Above the rear double doors of a substation module a gap remains up to the lintel. This part closes it against rain and stops the doors at the top. Heights are above the foundation, depths from the end face.

- The lintel is 40 mm deep, flush with the end face, its underside at 2150 mm.
- The posts stand 2210 mm apart. Each has a lip that reaches 14 mm into the doorway, 31 to 34 mm deep.
- The leaves are 30 mm deep, shut flush with the end face and end at 1997 mm.
- One leaf has a lip behind the other, 30 to 32 mm deep, which ends at 1972 mm and must pass below.
- A lock rod, 20 mm wide and 4 mm thick, rises to 2035 mm, 83 mm right of the middle and 22 mm deep.
- Wind suction of 1 kPa on both leaves pulls that rod outward with 1.04 kN.
- Yearly need: 120.

One folded strip of 2 mm S235 does both jobs. Its face is 150 mm high, which leaves 3 mm above the doors. The top edge turns in 40 mm and lies under the lintel, where it is welded. The bottom edge turns in above the leaves and then 25 mm down, as a lip for them to shut against. That lip ends at 1975 mm, 3 mm above the lip of the leaf that has to pass.

The lock rod enters a notch 26 mm wide. A closed slot would end 1 mm from the bend and distort in folding, so the notch runs out through the lip. Suction pulls the rod against the notch's front edge, which stays whole: 1040 / (20 x 2) = 26 MPa.

The face above that edge is too weak on its own. The rod pulls at its foot, 150 mm below the lintel: 1040 x 150 = 156000 N mm. Spread at 45 degrees over 320 mm of 2 mm sheet, that gives 156000 / (320 x 2² / 6) = 730 MPa, against a yield of 235 MPa. The bottom flange spreads the pull further, but it is cut down to 18 mm at the notch and yields there too. So two ribs of 3 mm S235 stand behind the face, 5 mm from the notch on each side, and reach from the bottom flange to the top one. They are welded on both sides. Between them the bottom flange spans only 36 mm: 1040 x 36 / 4 / (2 x 18² / 6) = 87 MPa. The ribs deepen toward the lintel, where the corner cut off to clear the bend leaves 33 mm: 156000 / (2 x 3 x 33² / 6) = 143 MPa.

The ribs pull the top flange's rear edge away from the lintel with 156000 / 33 = 4700 N. That edge is therefore welded to the lintel too, over 80 mm centred on the notch: 4700 / (80 x 2) = 29 MPa.

At both ends 15 mm is cut away behind a depth of 26 mm, to clear the posts' 14 mm lips.

CAD program (build123d, mm):

```python
"""Rear header. The leaves shut against its lip, and the lock rod enters its notch. z is 0 at the foot of its face, 2000 mm above the foundation."""

from math import atan2, cos, degrees, radians, sin
from build123d import *

MODULE_W = 2500
HALF_W = MODULE_W / 2
SKIN_T = 2
TUBE = 40
STUD_X = HALF_W - SKIN_T - TUBE / 2
POST_W = 145
POST_LIP = 14
END_DOORWAY = MODULE_W - 2 * POST_W
PAN_R = 4
LEAF_D = 30
LEAF_GAP = 3
HEADER_H = 150  # over the rear doors
LOCK_X = 65
KEEPER_H = 25
CAM_PIN = 18
ROD_Y = HALF_W - STUD_X
HEAD_ROD_X = LOCK_X + CAM_PIN
ROD_SLOT = (26, 8)
HEADER_RIB = (3, 5, 25)  # thickness, distance from the notch, and depth at which its foot ends
CUT = Mode.SUBTRACT
PLANES = {"x": Plane.YZ, "y": Plane.XZ, "z": Plane.XY}


def polar(r, angle, centre=(0, 0)):
    return centre[0] + r * cos(radians(angle)), centre[1] + r * sin(radians(angle))


def bearing(a, b):
    return degrees(atan2(b[1] - a[1], b[0] - a[0]))


def outline(*points, radius=0):
    with BuildSketch() as sketch:
        Polygon(*points, align=None)
        if radius:
            fillet(sketch.vertices(), radius)
    return sketch.sketch


def rectangle(u0, u1, v0, v1, radius=0):
    return outline((u0, v0), (u1, v0), (u1, v1), (u0, v1), radius=radius)


def folded(t, *path, r=None):
    """The section of sheet t thick whose middle follows the path, bent at an inside radius r (t if not given), or at one for each bend."""
    radii = r if isinstance(r, list) else [r or t] * len(path)
    headings = [bearing(a, b) for a, b in zip(path, path[1:])]
    turns = [0, *((b - a + 180) % 360 - 180 for a, b in zip(headings, headings[1:])), 0]
    faces = [[polar(side * t / 2 / cos(radians(turn / 2)), heading + turn / 2 + 90, point)
              for point, heading, turn in zip(path, [headings[0], *headings], turns)] for side in (-1, 1)]
    with BuildSketch() as sketch:
        Polygon(*faces[0], *reversed(faces[1]), align=None)
        for side, corners in zip((-1, 1), faces):
            for corner, turn, r in zip(corners[1:-1], turns[1:-1], radii):
                fillet(sketch.vertices().sort_by_distance((*corner, 0))[0], r if side * turn > 0 else r + t)
    return sketch.sketch


def prism(sketch, axis, start, end, mode=Mode.ADD):
    """Extrudes a sketch along x (drawn in y, z), y (in x, z) or z (in x, y)."""
    way = Vector(*(float(axis == name) for name in "xyz"))
    extrude(Pos(way * start) * (PLANES[axis] * sketch), end - start, dir=way, mode=mode)


def window(axis, centre, width, height, radius=0, start=-5000, end=5000):
    u, v = centre
    prism(rectangle(u - width / 2, u + width / 2, v - height / 2, v + height / 2, radius), axis, start, end, CUT)


mid = SKIN_T / 2
(thick, off, foot), snip, top = HEADER_RIB, SKIN_T + PAN_R + 1, HEADER_H - SKIN_T
rib = outline((SKIN_T, snip), (snip, SKIN_T), (foot, SKIN_T), (TUBE, top), (snip, top), (SKIN_T, HEADER_H - snip))  # its front corners clear the bends
with BuildPart() as part:
    prism(folded(SKIN_T, (LEAF_D + mid, -KEEPER_H), (LEAF_D + mid, mid), (mid, mid), (mid, HEADER_H - mid), (TUBE, HEADER_H - mid), r=[LEAF_GAP, PAN_R, PAN_R]), "x", -END_DOORWAY / 2, END_DOORWAY / 2)
    for side in (-1, 1):
        window("z", (side * END_DOORWAY / 2, TUBE), 2 * POST_LIP + 2, 28)
    window("z", (HEAD_ROD_X, ROD_Y + LEAF_D / 2), ROD_SLOT[0], ROD_SLOT[1] + LEAF_D, end=SKIN_T)
    for side in (-1, 1):  # the ribs carry the rod's pull up to the lintel
        near = HEAD_ROD_X + side * (ROD_SLOT[0] / 2 + off)
        prism(rib, "x", *sorted((near, near + side * thick)))

result = part.part
```
